This piece closes the rear of a servo motor, carries the rear bearing and is the encoder's base. Datum: its face on the housing, distances toward the rear.

- Housing: bore 57, eight M3 threads 26.3 out and 16.5 to either side. A cable window in its wall ends at -3.5. Keep behind -5.
- Bearing 10 x 26 x 8, from -4 to 4. It must slide, against a wave washer that needs 1 mm behind it.
- Encoder cover: seats at 4, bore 52 and 4.5 deep.
- Encoder: seats at 8, two M3 x 6 screws on a 42 circle, opposite each other, through 0.8 of spring and washer. Its hub starts at 8.5.
- Earth lug, 5.5 wide, passes through on its core and is screwed down with M3 on the encoder's side.

Loads: 77 N across the bearing, 45 N along it. IP65 at both joints. We build 20,000 a year.

Bearing, housing, cover and encoder all register here, so I die cast it in A380 and turn both sides.

Only a 4 mm rim shows. One spigot, 56.97 mm, goes into the housing, and the other, 51.97 mm, into the cover. Each has a groove for a 1.5 mm O-ring. The front groove lies from -1 to -3, so the ring stays 0.5 mm clear of the cable window.

The bearing seat is 26.01 mm, for a sliding fit, and runs 1 mm past the bearing for the washer. An O-ring groove in it stops the outer ring from creeping. The boss round the seat is 32 mm across, which leaves 3 mm of wall, and about 1.9 mm at the groove.

Pockets thin the plate to a 3 mm web. The encoder's screws reach in 5.2 mm, so they and the earth screw get bosses 7 mm wide. Ribs of 2 mm tie the bearing boss to the rim. A 6 mm hole lets the lug through.

The part in CadQuery (millimetres):

```python
"""Rear shield."""

import cadquery as cq
from math import cos, radians, sin, tan

FRAME = 60
LOBE = 39  # width of each flat
CHANNEL = 23  # the 45 degree floor of a corner channel meets the lobe this far from the axis
LOBE_R, CHANNEL_R = 2, 1
HOUSING_AT, HOUSING_L = 10, 88
RIM_L = 4
REAR_AT = HOUSING_AT + HOUSING_L
SCREW_ALONG, SCREW_OUT = 16.5, 26.3
M3 = 3
M3_CLEAR = 3.4
LEAD_IN = 0.5
SPIGOT_PLAY = 0.03
FLANGE_DRAFT = 1.7
RIB_W = 2
CORE_DRAFT, CORE_R, POCKET_R = 3, 0.6, 1.4
STATOR_BORE = 57
COVER_BORE = 52
SPIGOT_L = 4
GROOVE_W = 2
GROOVE_DEPTH = 1.18
GROOVE_FROM = 1
REAR_BEARING, REAR_BEARING_AT = (10, 26, 8), 94
WAVE_GAP = 1
CREEP_DEPTH = 1.3  # an O-ring in the bearing seat, squeezed 13%, keeps the sliding outer ring from creeping
REAR_CREEP_AT = REAR_BEARING_AT + REAR_BEARING[2] / 2
WAVE_AT = REAR_BEARING_AT + REAR_BEARING[2]
REAR_BOSS_D, REAR_POCKET_D, REAR_HOLE_D = 32, 47.6, 14
REAR_SEAT_D = REAR_BEARING[1] + 0.01
REAR_WEB = WAVE_AT + WAVE_GAP - REAR_AT
REAR_END = RIM_L + SPIGOT_L
STUD_BOSS_D, EARTH_ANGLE, REAR_RIBS = 7, 130, (30, 210, 330)
PASSAGE_D, PASSAGE_PCD, PASSAGE_ANGLE = 6, 40, 175  # the earth core comes through here, lug first
ENCODER_PCD = 42


def polar(r, angle):
    return r * cos(radians(angle)), r * sin(radians(angle))


def turned(point, angle):
    (x, y), c, s = point, cos(radians(angle)), sin(radians(angle))
    return x * c - y * s, x * s + y * c


def lean(depth, angle):
    return depth * tan(radians(angle))


QUARTERS = (0, 90, 180, 270)
SHIELD_SCREWS = [turned((SCREW_OUT, -SCREW_ALONG), a) for a in QUARTERS]
COVER_SCREWS = [turned((SCREW_OUT, SCREW_ALONG), a) for a in QUARTERS]
ENCODER_ANGLES = (90, 270)
ENCODER_SCREWS = [polar(ENCODER_PCD / 2, a) for a in ENCODER_ANGLES]
EARTH_SCREW = polar(ENCODER_PCD / 2, EARTH_ANGLE)
PASSAGE = polar(PASSAGE_PCD / 2, PASSAGE_ANGLE)


def half_section(*points):
    """A closed (radius, z) outline, to be revolved about z."""
    return cq.Workplane("XZ").polyline(points).close()


def body_corners():
    """The body's outline as (x, y, corner radius)."""
    quarter = [(FRAME / 2, LOBE / 2, LOBE_R), (CHANNEL, LOBE / 2, CHANNEL_R), (LOBE / 2, CHANNEL, CHANNEL_R), (LOBE / 2, FRAME / 2, LOBE_R)]
    return [(*turned((x, y), a), r) for a in QUARTERS for x, y, r in quarter]


def rounded_outline(corners):
    """A polygon of (x, y, corner radius)."""
    face = cq.Sketch().polygon([c[:2] for c in [*corners, corners[0]]])
    for x, y, r in corners:
        face = face.reset().vertices(cq.selectors.NearestToPointSelector((x, y, 0))).fillet(r)
    return face.reset()


def spigot(bore, root, length, way):
    """The (radius, z) points of a spigot with its O-ring groove and lead-in, from its root to its end."""
    r, groove = (bore - SPIGOT_PLAY) / 2, bore / 2 - GROOVE_DEPTH
    steps = [(r, 0), (r, GROOVE_FROM), (groove, GROOVE_FROM), (groove, GROOVE_FROM + GROOVE_W), (r, GROOVE_FROM + GROOVE_W), (r, length - LEAD_IN), (r - LEAD_IN, length)]
    return [(x, root + way * z) for x, z in steps]


def creep_groove(bearing, middle):
    """The (radius, z) outline of the O-ring's groove in a bearing seat."""
    r, a, b = bearing[1] / 2 + CREEP_DEPTH, middle - GROOVE_W / 2, middle + GROOVE_W / 2
    return half_section((0, a), (r, a), (r, b), (0, b))


seat = REAR_SEAT_D / 2
shield = cq.Workplane("XY").placeSketch(rounded_outline(body_corners())).extrude(RIM_L, taper=FLANGE_DRAFT)

# Two spigots, the bearing boss and the encoder's face
shield = shield.union(half_section((0, 0), *spigot(STATOR_BORE, 0, SPIGOT_L, -1), (0, -SPIGOT_L)).revolve())
shield = shield.union(half_section((0, RIM_L), *spigot(COVER_BORE, RIM_L, SPIGOT_L, 1), (0, REAR_END)).revolve())
draft = lean(SPIGOT_L, CORE_DRAFT)
shield = shield.cut(
    half_section((REAR_BOSS_D / 2, -SPIGOT_L), (REAR_POCKET_D / 2, -SPIGOT_L), (REAR_POCKET_D / 2 - draft, 0), (REAR_BOSS_D / 2 + draft, 0)).revolve()
)

# Pockets between the ribs and the bosses for the encoder's screws and the earth screw
plan = cq.Sketch().circle(REAR_POCKET_D / 2 - draft).circle(REAR_BOSS_D / 2 + draft, mode="s")
for angle, width in ((90, STUD_BOSS_D), (270, STUD_BOSS_D), (EARTH_ANGLE, STUD_BOSS_D), *[(a, RIB_W) for a in REAR_RIBS]):
    plan = plan.push([polar(ENCODER_PCD / 2, angle)]).rect(ENCODER_PCD / 2, width, angle, mode="s").reset()
plan = plan.clean().reset().vertices().fillet(POCKET_R).reset()
pockets = cq.Workplane("XY").placeSketch(plan).extrude(REAR_WEB, taper=CORE_DRAFT).faces(">Z").edges().fillet(CORE_R)
shield = shield.cut(pockets)

shield = shield.cut(
    half_section((0, -SPIGOT_L), (seat + LEAD_IN, -SPIGOT_L), (seat, LEAD_IN - SPIGOT_L), (seat, REAR_WEB),
                 (REAR_HOLE_D / 2, REAR_WEB), (REAR_HOLE_D / 2, REAR_END), (0, REAR_END)).revolve()
)
shield = shield.cut(creep_groove(REAR_BEARING, REAR_CREEP_AT - REAR_AT).revolve())
shield = (
    shield.copyWorkplane(cq.Workplane("XY", origin=(0, 0, REAR_END)))
    .pushPoints(SHIELD_SCREWS + COVER_SCREWS)
    .hole(M3_CLEAR)
    .pushPoints([*ENCODER_SCREWS, EARTH_SCREW])
    .hole(M3)
    .pushPoints([PASSAGE])
    .hole(PASSAGE_D)
)

result = shield
```
